This housing joins the tube, motor and rear cover of an outdoor linear actuator and carries its gears. Coordinates are (y, z) in mm from the spindle axis, with x rearward from the motor's mounting face.

It holds a 22 × 11 bearing ending at x = 2.5, where a 2 thick steel plate under the heads of the tube's screws keeps it in when the rod pushes. A tube of 27 bore ends at x = −12.8, with M3 screws at (±13.1, 8.1) and (±10.8, −11). Two ribs in its bore, 3 wide at z = 0 and reaching in to y = ±11.8, keep the spindle's nut from turning; the nut's rear stop is this housing, at x = −14.5. The motor, at (0, −36), has a 13 pilot, M3 screws at (±8.8, −36 ∓ 8.8) and a 5 lead hole at (−6.9, −45.9). Gear pins of 3 stand at (6.3, −25.8) and (−4.5, −16.2). The cover meets it at x = 14, with M4 screws at (±15.5, 15.5) and (0, −52). A 15 × 3 circuit-board tongue passes at z = 14.3 to 17.3, and a cable leaves at x = 10, from the motor's axis toward −y and 43° down. Four 1.3 wires need a lane clear of the gears. Thrust reaches 1,500 N both ways; 20,000 a year.

Thrust, rain and 20,000 a year point to a painted die casting in aluminium A380. The gear room opens to the rear, so the die can draw it with 2.5° of draft, and the walls are 2.4 mm at the rim.

Bearing seat, motor pilot and pin holes are bored from that open side in one set-up, which keeps the gear centres true to the spindle. The pin holes are 2.98 mm, to grip 3 mm pins.

In a pull, the bearing's outer ring rests on a lip of 18 mm bore. Inside the ring's 0.3 mm chamfer that gives 1,500/(π/4 × (21.4² − 18²)) = 14 MPa. A 26.8 mm spigot with 2.5° of draft centres the tube, with 0.13 mm all round at the tube's end and 0.21 mm at the spigot's tip, and solid pads at its four screws hold a 0.8 mm gap for a gasket.

A low rib beside the wall makes the lane for the wires, and a 6 mm boss takes the screw of its lid. The cable's notch is open at the rim, so a moulded boot drops in before the cover closes it.

The model, in CadQuery:

```python
"""Gearbox body. X, Y and Z here are the brief's y, z and x, so the spindle lies along Z."""

import math
import cadquery as cq

CENTRE = [(0, 0)]


def polar(radius, angle, about=(0, 0)):
    return about[0] + radius * math.cos(math.radians(angle)), about[1] + radius * math.sin(math.radians(angle))


def pair(*points):
    """Each point and its mirror image across the middle plane."""
    return [(side * y, z) for y, z in points for side in (1, -1)]


DRAFT = 1
CORE_DRAFT = 2.5
STOCK, LEAD_IN, ROOT = 0.4, 0.3, 0.5  # on cast faces that are machined; chamfer at seats and shaft ends; inside corners
M3 = 3
M3_CLOSE = 3.2
M4 = 4
M4_CORE = 3.3
GASKET_GAP = 0.8
MOTOR_DROP = 36
MOTOR_AT = (0, -MOTOR_DROP)
BOX_HALF = 20
BOX_TOP = 20.3
BOX_CORNER = 5
BOX_EDGE = 0.8
BOX_WALL, FLOOR_X = 2.4, 2.5
SEAM_X = 14
COLLAR_X, COLLAR_BLEND, COLLAR_CORNER, COLLAR_EDGE = -12, 1.2, 3, 0.5
COLLAR_SIDE = [(15.3, -16.4), (17.8, 10.4), (11.2, 21.3)]
SPIGOT_X, SPIGOT_D, SPIGOT_TOP = -14.5, 26.8, 12  # centres the tube and stops the nut
PAD_D = 4.7  # solid stops that set the tube gaskets' squeeze
TONGUE_SLOT, TONGUE_SLOT_Z, TONGUE_DRAFT = (15.6, 3.7), 15.7, 1.5  # for the switch board's tongue and socket
WIRE_RIB, WIRE_RIB_AT = (1.5, 12), (-12.9, -22)  # with the wall, it makes a lane for the wires
GUARD_X = 6
GUARD_SCREW_AT = (-10.5, -33.8)
GUARD_BOSS_D = 6
COVER_SCREWS = [*pair((15.5, 15.5)), (0, -52)]
BODY_BOSS_D = 6.8
COVER_TAP = 9.8
COVER_DRILL = 11
PINION_TEETH = 12
WHEEL_TEETH = 36
MODULES = (0.5, 0.6, 0.7)
SPANS = [m * (PINION_TEETH + WHEEL_TEETH) / 2 for m in MODULES]
SECOND_AT = polar(SPANS[2], 254.5)
_reach = math.dist(MOTOR_AT, SECOND_AT)
_toward = math.degrees(math.atan2(SECOND_AT[1] + MOTOR_DROP, SECOND_AT[0]))
FIRST_AT = polar(SPANS[0], _toward - math.degrees(math.acos((SPANS[0] ** 2 + _reach ** 2 - SPANS[1] ** 2) / (2 * SPANS[0] * _reach))), MOTOR_AT)
FIRST_X = 3.1
SECOND_X = 8
PIN_D = 3
PIN_BOSS_D = 6.4
SECOND_PIN_X = 2.9
PIN_PRESS = 2.98
SHIM = 0.3
TUBE_X = COLLAR_X - GASKET_GAP
PORTS = pair((13.1, 8.1), (10.8, -11))
KEY_WIDTH, KEY_R, KEY_PLAY = 3, 11.8, 0.15  # two ribs that keep the nut from turning
THRUST_BEARING = (8, 12.5, 22, 11)  # 30/8, double-row angular contact, good for 3400 N either way: bore, between the rings, outside, width
BEARING_X = FLOOR_X - THRUST_BEARING[3]
LIP_D = 18
PILOT_D = 13
MOUNTS = [polar(12.5, 135), polar(12.5, 315)]
LEAD_HOLE_AT, LEAD_HOLE_D = polar(12.1, 235), 5
BOOT_X = 10
BOOT_ANGLE = 43
BOOT_NECK = 2 * (SEAM_X - BOOT_X)


def rod(d, z0, z1, at=CENTRE, angle=0):
    """A round rod at each point, from z0 to z1, narrowing by a draft angle on the way."""
    end = d / 2 - abs(z1 - z0) * math.tan(math.radians(angle))
    solid = cq.Workplane("XZ").polyline([(0, z0), (d / 2, z0), (end, z1), (0, z1)]).close().revolve().val()
    return cq.Workplane("XY").pushPoints(at).eachpoint(lambda loc: solid.moved(loc))


def sink(d, z, way, at=CENTRE, size=LEAD_IN):
    """Lead-in at the mouth of a hole that runs from z in the direction way."""
    return rod(d + 2 * size, z, z + way * (size + 0.1), at, 45)


def slab(size, at=(0, 0), corner=0):
    """The outline of a rectangle, as a function of its inset."""
    def outline(inset=0):
        y, z = size[0] / 2 - inset, size[1] / 2 - inset
        points = [(at[0] + i * y, at[1] + j * z) for i, j in ((1, 1), (-1, 1), (-1, -1), (1, -1))]
        wire = cq.Workplane("XY").polyline(points).close().val()
        return wire.fillet2D(corner - inset, wire.Vertices()) if corner else wire

    return outline


def prism(outline, z0, z1, angle):
    """The outline, drawn from z0 to z1, and narrowing by a draft angle on the way."""
    inset = abs(z1 - z0) * math.tan(math.radians(angle))
    ends = [outline(0).moved(cq.Location((0, 0, z0))), outline(inset).moved(cq.Location((0, 0, z1)))]
    return cq.Workplane(obj=cq.Solid.makeLoft(ends, True))


def rib(part, foot):
    """A cast boss or rib, blended into the face that it stands on."""
    box = part.val().BoundingBox()
    land = cq.Workplane("XY", origin=(box.center.x, box.center.y, foot)).rect(box.xlen + 6, box.ylen + 6).extrude(-1)
    around = cq.selectors.BoxSelector((box.xmin - 1, box.ymin - 1, foot - 0.1), (box.xmax + 1, box.ymax + 1, foot + 0.1))
    return part.union(land).edges(around).fillet(ROOT).cut(land)


def box_outline(inset=0):
    half, top, corner = BOX_HALF - inset, BOX_TOP - inset, BOX_CORNER - inset
    return (
        cq.Workplane("XY")
        .moveTo(-half, -MOTOR_DROP)
        .lineTo(-half, top - corner)
        .radiusArc((corner - half, top), corner)
        .lineTo(half - corner, top)
        .radiusArc((half, top - corner), corner)
        .lineTo(half, -MOTOR_DROP)
        .threePointArc((0, -MOTOR_DROP - half), (-half, -MOTOR_DROP))
        .close()
        .val()
    )


def box_room(inset=0):
    """The inside of the gearbox, which passes round the three screws."""
    half, top = BOX_HALF - BOX_WALL - inset, BOX_TOP - BOX_WALL - inset
    r, corner = BODY_BOSS_D / 2 + inset, 1 - inset
    y, z = COVER_SCREWS[0]
    foot = COVER_SCREWS[-1][1]
    # the corner between the lowest screw's boss and the round end of the box
    drop = math.sqrt((half - corner) ** 2 - (r + corner) ** 2)
    low = -MOTOR_DROP - drop
    end_y = (r + corner) * half / (half - corner)
    end_z = -MOTOR_DROP - drop * half / (half - corner)
    return (
        cq.Workplane("XY")
        .moveTo(r + corner - y, top)
        .lineTo(y - r - corner, top)
        .radiusArc((y - r, top - corner), corner)
        .lineTo(y - r, z)
        .radiusArc((y, z - r), -r)
        .lineTo(half - corner, z - r)
        .radiusArc((half, z - r - corner), corner)
        .lineTo(half, -MOTOR_DROP)
        .radiusArc((end_y, end_z), half)
        .radiusArc((r, low), corner)
        .lineTo(r, foot)
        .threePointArc((0, foot + r), (-r, foot))
        .lineTo(-r, low)
        .radiusArc((-end_y, end_z), corner)
        .radiusArc((-half, -MOTOR_DROP), half)
        .lineTo(-half, z - r - corner)
        .radiusArc((corner - half, z - r), corner)
        .lineTo(-y, z - r)
        .radiusArc((r - y, z), -r)
        .lineTo(r - y, top - corner)
        .radiusArc((r + corner - y, top), corner)
        .close()
        .val()
    )


def boot_notch():
    notch = prism(slab((8, BOOT_NECK)), SEAM_X, SEAM_X - BOOT_NECK, CORE_DRAFT)
    return notch.rotate((0, 0, 0), (0, 0, 1), BOOT_ANGLE).translate((*polar(BOX_HALF, 180 + BOOT_ANGLE, MOTOR_AT), 0))


def collar_outline(inset=0):
    wire = cq.Workplane("XY").polyline(COLLAR_SIDE + [(-y, z) for y, z in reversed(COLLAR_SIDE)]).close().val()
    if inset:
        wire = wire.offset2D(-inset, "intersection")[0]
    return wire.fillet2D(COLLAR_CORNER - inset, [vertex for vertex in wire.Vertices() if vertex.Y < 15])


def collar():
    """The six-sided collar under the tube, blended into the front face and flush with the top."""
    part = (
        prism(collar_outline, COLLAR_X, 0, -DRAFT)
        .union(cq.Workplane("XY").rect(60, 60).extrude(1))
        .edges(cq.selectors.BoxSelector((-25, -25, -0.1), (25, 25, 0.1)))
        .fillet(COLLAR_BLEND)
    )
    foot = part.faces("|Z").faces("<Z[1]").val()
    return (
        part.cut(cq.Workplane(obj=cq.Solid.extrudeLinear(foot, cq.Vector(0, 0, 1))))
        .intersect(prism(box_outline, SEAM_X, COLLAR_X, DRAFT))
        .faces("<Z")
        .edges("not >Y")
        .fillet(COLLAR_EDGE)
    )


def spigot():
    part = rod(SPIGOT_D, COLLAR_X, SPIGOT_X, angle=CORE_DRAFT)
    part = part.cut(prism(slab((SPIGOT_D, 4), (0, SPIGOT_TOP + 2)), COLLAR_X, SPIGOT_X, -CORE_DRAFT))
    for at in pair((KEY_R - KEY_PLAY + KEY_WIDTH, 0)):
        key = slab((2 * KEY_WIDTH, KEY_WIDTH + 2 * KEY_PLAY), at, 0.5)
        part = part.cut(prism(key, COLLAR_X, SPIGOT_X, -CORE_DRAFT))
    return part


def on_motor(points):
    return [(y, z - MOTOR_DROP) for y, z in points]


def gearbox_body_casting():
    return (
        prism(box_outline, SEAM_X, 0, DRAFT)
        .faces("<Z")
        .edges()
        .fillet(BOX_EDGE)
        .union(collar())
        .union(spigot())
        .union(rod(PAD_D, COLLAR_X, TUBE_X, PORTS, CORE_DRAFT))
        .cut(prism(box_room, SEAM_X, FLOOR_X, CORE_DRAFT).faces("<Z").edges().fillet(ROOT))
        .union(rod(PIN_BOSS_D, FIRST_X - SHIM, FLOOR_X, [FIRST_AT], -CORE_DRAFT))
        .union(rod(PIN_BOSS_D, SECOND_X - SHIM, FLOOR_X, [SECOND_AT], -CORE_DRAFT))
        .union(rib(prism(slab(WIRE_RIB, WIRE_RIB_AT, 0.6), GUARD_X, FLOOR_X, -CORE_DRAFT), FLOOR_X))
        .union(rib(rod(GUARD_BOSS_D, GUARD_X, FLOOR_X, [GUARD_SCREW_AT], -CORE_DRAFT), FLOOR_X))
        .cut(boot_notch())
        .cut(prism(slab(TONGUE_SLOT, (0, TONGUE_SLOT_Z), ROOT), FLOOR_X, COLLAR_X, -TONGUE_DRAFT))
        .cut(prism(slab(TONGUE_SLOT, (0, TONGUE_SLOT_Z), ROOT), FLOOR_X, SEAM_X, -TONGUE_DRAFT))
        .cut(rod(THRUST_BEARING[2] - STOCK, FLOOR_X, BEARING_X + STOCK, angle=CORE_DRAFT))
        .cut(rod(LIP_D, BEARING_X + STOCK, SPIGOT_X, angle=CORE_DRAFT))
        .cut(rod(M3_CLOSE, TUBE_X, FLOOR_X, PORTS, -CORE_DRAFT))
        .cut(rod(PILOT_D - 2 * STOCK, FLOOR_X, 0, [MOTOR_AT], CORE_DRAFT))
        .cut(rod(LEAD_HOLE_D + 0.1, FLOOR_X, 0, on_motor([LEAD_HOLE_AT]), CORE_DRAFT))
    )


result = (
    gearbox_body_casting()
    .cut(rod(THRUST_BEARING[2], FLOOR_X, BEARING_X))
    .cut(sink(THRUST_BEARING[2], FLOOR_X, -1))
    .cut(rod(PILOT_D, FLOOR_X, 0, [MOTOR_AT]))
    .cut(rod(M3_CLOSE, FLOOR_X, 0, on_motor(MOUNTS)))
    .cut(rod(PIN_PRESS, FIRST_X, 0, [FIRST_AT]))
    .cut(rod(PIN_PRESS, SECOND_X, SECOND_PIN_X - 0.7, [SECOND_AT]))
    .cut(sink(PIN_D, FIRST_X - SHIM, -1, [FIRST_AT]))
    .cut(sink(PIN_D, SECOND_X - SHIM, -1, [SECOND_AT]))
    .cut(rod(M3, GUARD_X, 0, [GUARD_SCREW_AT]))
    .cut(rod(M4_CORE, SEAM_X, SEAM_X - COVER_DRILL, COVER_SCREWS))
    .cut(rod(M4, SEAM_X, SEAM_X - COVER_TAP, COVER_SCREWS))
)
```
